- Holds the end of the lamp's optical fibre in a spectrophotometer's head, facing a second fibre 0.4 mm away.
- Datum: the head plate's top face, on the light axis. The fibre's end lies 1 mm above it, clear of spills.
- Round that axis the plate's face is sunk 2.3 mm under the datum, and has a 4.2 mm hole. Below, a round boss of 16 mm ends in a flat seat 9 mm under the datum, with M2 threads 4.8 mm either side of the axis. An 18 mm hole in a glass stage surrounds it.
- At assembly the fibre must shift 0.4 mm any way for most light, then stay put.
- Fibre: 0.37 mm at its bare end, 0.9 mm over its jacket. It is bonded in and polished flush.
- The end is wiped with water, ethanol and dilute bleach.
- No load beyond the wipe; 3,000 a year.

The seat sets the height and the screws set the place, so this is a thin nose on a flange. Everything but the two screw holes is round about one axis, which makes it a lathe part. I choose 316 stainless because bleach reaches its end.

The nose is 10 mm long, from the seat 9 mm down to the face 1 mm up. At 3.17 mm in diameter it has 0.5 mm of room all round in the plate's hole. The flange is 15 mm across and 1.5 mm thick, and has 1.5 mm of room all round in the glass. Its two holes are 2.8 mm for M2 screws, which gives the 0.4 mm of movement; tightening them fixes it. Silicone must then fill the gap round the nose, or liquid from the wipe runs down it into the instrument.

A 0.4 mm bore guides the bare fibre for the last 2.3 mm. Behind that the drill's point widens it to 1 mm for the jacket, so the long part is easy to drill. The tip narrows at 45° to a 2 mm face, which leaves little metal to lap with the fibre.

CAD program (OpenSCAD, mm):

```openscad
// Lamp ferrule. Its face lies at z = 0.

$fn = 96;

FACE_D = 2;
FERRULE_D = 3.17;
FERRULE_L = 10;
FLANGE_D = 15;
FLANGE_T = 1.5;
FLANGE_SCREWS = [-4.8, 4.8];
FLANGE_HOLE = 2.8;
FIBRE_BORE = 0.4;
FIBRE_BARE = 2.5;
JACKET_BORE = 1;

eps = 0.01;

r = FERRULE_D / 2;
face = FACE_D / 2;
disc = FLANGE_D / 2;
end = -FERRULE_L - FLANGE_T;

// A through hole from z0 up to z1, open at both ends.
module pin(d, z0, z1) {
    translate([0, 0, z0 - eps])
        cylinder(d = d, h = z1 - z0 + 2 * eps);
}

// A blind hole from z0 up to z1, which ends in the drill's point.
module drilled(d, z0, z1) {
    rotate_extrude()
        polygon([
            [0, z0 - eps],
            [d / 2, z0 - eps],
            [d / 2, z1],
            [0, z1 + d / 2 / tan(59)]
        ]);
}

difference() {
    rotate_extrude()
        polygon([
            [0, 0],
            [face, 0],
            [r, face - r],
            [r, -FERRULE_L],
            [disc, -FERRULE_L],
            [disc, end],
            [0, end]
        ]);

    pin(FIBRE_BORE, end, 0);
    drilled(JACKET_BORE, end, -FIBRE_BARE);

    for (x = FLANGE_SCREWS)
        translate([x, 0, 0])
            pin(FLANGE_HOLE, end, -FERRULE_L);
}
```
